The head of a service robot turns, nods and tilts. This part stands on the turning actuator and carries the nodding one. Annual need: 150.
- The turning axis is vertical. The actuator's output face lies 92 mm below the nodding axis, with a 12 mm pilot and four M3 threads on a 26 mm circle.
- The nodding axis runs sideways, 16 mm ahead of the turning axis. Its actuator is 38 mm in diameter. Its rear face looks left, 20 mm left of the turning axis, with four M3 threads on a 28 mm circle and a hollow bore of 7.
- When the head bows, the chin swings back. Keep clear a circle of 9 mm radius round a point 4 ahead of the turning axis and 38 below the nodding axis, and all that lies ahead of it.
- Head and neck weigh 2 kg. Each neck actuator can give 15 N m at peak.

A straight post would stand where the chin goes, so this one bends back round it: a 10 mm inner radius about the given point, then up and forward to the nodding actuator.

It is an upright plate, 5 mm thick and 20 wide, on a 7 mm foot. Nodding loads the plate edgewise. Tilting bends it flat, and that decides the material: 20 x 5² / 6 = 83 mm³, so 15 N m gives 180 MPa. In 7075-T6 that leaves a factor of well over two.

Foot and plate are milled from one block, since a screwed corner would need more room beside the actuator. The foot has the 12 mm pilot bore and four M3 holes. At the top, an eye of 18.5 mm radius backs the actuator's rear face, with the button heads sunk 2 mm, and a 10 mm hole leaves the hollow bore open.

CAD program (OpenSCAD, mm):

```openscad
// Neck post.

$fn = 96;

eps = 0.01;
LEAD_IN = 0.5;

CLEARANCE = 3.4;    // of an M3 screw
COUNTERBORE = 6.5;

SMALL_PILOT = 12;
SMALL_OUTPUT_HOLES = 26;  // pitch circle diameters
SMALL_REAR_HOLES = 28;
REAR_GRIP = 3;

NECK_DROP = 92;
NOD_Y = -16;  // the pitch axis lies ahead of the yaw axis, so that the bowed head clears the chest
POST_X = 20;
BRACKET_T = 5;
POST_FOOT = 7;
// the post bends back round the chin: the bend's centre, inner radius and width
POST_BEND = [-4, -38];
POST_THROAT = 10;
POST_WIDTH = 20;

function turn(angle) = angle - 360 * floor(angle / 360);

// The direction square to the tangent from circle a to circle b.
function normal(a, b) =
    atan2(b[1] - a[1], b[0] - a[0])
    - acos((a[2] - b[2]) / norm([b[0] - a[0], b[1] - a[1]]));

// An outline wrapped anticlockwise round circles [u, v, radius]; a negative radius is a hollow.
function belt(circles) =
    let (n = len(circles))
    [for (k = [0 : n - 1])
        let (
            c = circles[k],
            enter = normal(circles[(k + n - 1) % n], c),
            leave = normal(c, circles[(k + 1) % n]),
            sweep = c[2] > 0 ? turn(leave - enter) : -turn(enter - leave),
            steps = c[2] == 0 ? 0 : max(1, ceil(abs(sweep) / 360 * $fn))
        )
        for (i = [0 : steps])
            let (angle = enter + (steps == 0 ? 0 : sweep * i / steps))
            [c[0] + c[2] * cos(angle), c[1] + c[2] * sin(angle)]
    ];

// Four places on a pitch circle.
module circle_of(diameter) {
    for (angle = [45 : 90 : 315])
        rotate([0, 0, angle])
            translate([diameter / 2, 0, 0])
                children();
}

// A seat with a lead-in at its mouth.
module bore(diameter, length, c = LEAD_IN) {
    r = diameter / 2;
    rotate_extrude()
        polygon([
            [0, -eps], [r + c + eps, -eps], [r, c],
            [r, length + eps], [0, length + eps]
        ]);
}

module foot() {
    linear_extrude(POST_FOOT)
        hull() {
            circle(17);
            polygon([[0, 0], [POST_X, -10], [POST_X, 10]]);
        }
}

module post() {
    linear_extrude(BRACKET_T)
        difference() {
            polygon(belt([
                [NOD_Y, 0, 18.5],
                [POST_BEND[0], POST_BEND[1], -POST_THROAT],
                [0, 9 - NECK_DROP, 10],
                [-10, -NECK_DROP, 0],
                [10, -NECK_DROP, 0],
                [20, 9 - NECK_DROP, -10],
                [POST_BEND[0], POST_BEND[1], POST_THROAT + POST_WIDTH]
            ]));
            translate([NOD_Y, 0]) circle(5);
        }
}

module small_rear_screws() {
    circle_of(SMALL_REAR_HOLES) {
        translate([0, 0, -eps])
            cylinder(d = CLEARANCE, h = BRACKET_T + 2 * eps);
        translate([0, 0, REAR_GRIP])
            cylinder(d = COUNTERBORE, h = BRACKET_T - REAR_GRIP + eps);
    }
}

difference() {
    union() {
        translate([0, 0, -NECK_DROP]) foot();
        translate([POST_X, 0, 0]) rotate([90, 0, 90]) post();
    }
    translate([0, 0, -NECK_DROP]) {
        bore(SMALL_PILOT, POST_FOOT);
        circle_of(SMALL_OUTPUT_HOLES)
            translate([0, 0, -eps])
                cylinder(d = CLEARANCE, h = POST_FOOT + 2 * eps);
    }
    translate([POST_X, NOD_Y, 0]) rotate([90, 0, 90]) small_rear_screws();
}
```
